This ring lines up two steel vacuum flanges by their 75 mm rims (3 mm thick, backs sloping at 15°), stops their faces 1.95 mm either side of its mid-plane, and holds a rubber O-ring of 53.34 ±0.46 mm bore and 5.33 ±0.13 mm cord centred on that plane, which must go in by hand and stay in when the joint is opened. The rims must slip on at -15 °C, be guided before they touch the free O-ring, and lie within 1 mm of each other's axis at room temperature, while a clamp with a 79 mm groove root closes round everything and must not jam on it up to 150 °C. Gas at 4 bar gauge pushes the O-ring outward, ethanol and heat transfer oil splash the outside, the flange faces must not be scratched, and 2,000 are needed a year.

Scratch-free contact, ethanol, heat transfer oil and 150 °C together point to PTFE. It cannot be injection moulded, so the ring is turned from sintered tube, with the second recess cut in soft jaws.

A 3.9 mm web stops the flanges. Its 62 mm bore carries an arc seat of 2.65 mm radius with a 63.2 mm root. The smallest O-ring is 63.28 mm outside, so every one is gripped, and each edge catches it by 0.6 mm a side. Lands of 0.27 mm keep the edges blunt.

The lips have a 75.6 mm bore. PTFE shrinks by about 0.7% down to -15 °C, and they still pass the rim. Their 1 mm wall gives 77.6 mm outside, which grows to about 78.9 mm at 150 °C and still fits inside the clamp. Each lip stands 1.55 mm above the web, against 0.7 mm for the free O-ring, so the rim is guided first.

Creep of the web under the clamp remains to be tested.

The part in build123d (millimetres):

```python
"""Outer ring."""

from build123d import *

FLANGE_D = 75  # KF50 flange rim, ISO 2861
LIP_PLAY = 0.6  # at 23 C; PTFE shrinks 0.7% down to -15 C and still slips over the rim
LIP_BORE = FLANGE_D + LIP_PLAY
LIP_WALL = 1
OUTER_D = LIP_BORE + 2 * LIP_WALL  # clears the 79 to 80 root of a KF50 clamp's groove, also at 150 C
HEIGHT = 7
WEB = 3.9  # gap between the clamped flanges, ISO 2861
WEB_BORE = 62
LIP_HEIGHT = (HEIGHT - WEB) / 2
LEAD_IN = 0.1  # short, so that 0.7 of straight lip holds each rim before the clamp closes
EDGE_BREAK = 0.1  # on the band's two edges
CORNER_R = 0.2  # at the lip's root, under the flange's broken edge
SEAT_D = 63.2  # grips every O-ring in tolerance, 63.28 to 64.72 outside
SEAT_R = 2.65  # cradles the cord and leaves a land of 0.27 at each edge

with BuildPart() as ring:
    with BuildSketch():
        Circle(OUTER_D / 2)
        Circle(WEB_BORE / 2, mode=Mode.SUBTRACT)
    extrude(amount=HEIGHT / 2, both=True)
    chamfer(ring.edges().filter_by(GeomType.CIRCLE).group_by(SortBy.RADIUS)[-1], EDGE_BREAK)

    # A recess for each flange
    with BuildSketch(Plane.XY.offset(WEB / 2), Plane.YX.offset(WEB / 2)):
        Circle(LIP_BORE / 2)
    extrude(amount=LIP_HEIGHT, mode=Mode.SUBTRACT)
    lip_edges = ring.edges().filter_by(GeomType.CIRCLE).group_by(SortBy.RADIUS)[1]
    lower_mouth, *corners, upper_mouth = lip_edges.sort_by(Axis.Z)
    chamfer([lower_mouth, upper_mouth], LEAD_IN)
    fillet(corners, CORNER_R)

    # Concave seat, behind whose two edges the O-ring snaps
    Torus(SEAT_D / 2 - SEAT_R, SEAT_R, mode=Mode.SUBTRACT)

result = ring.part
```
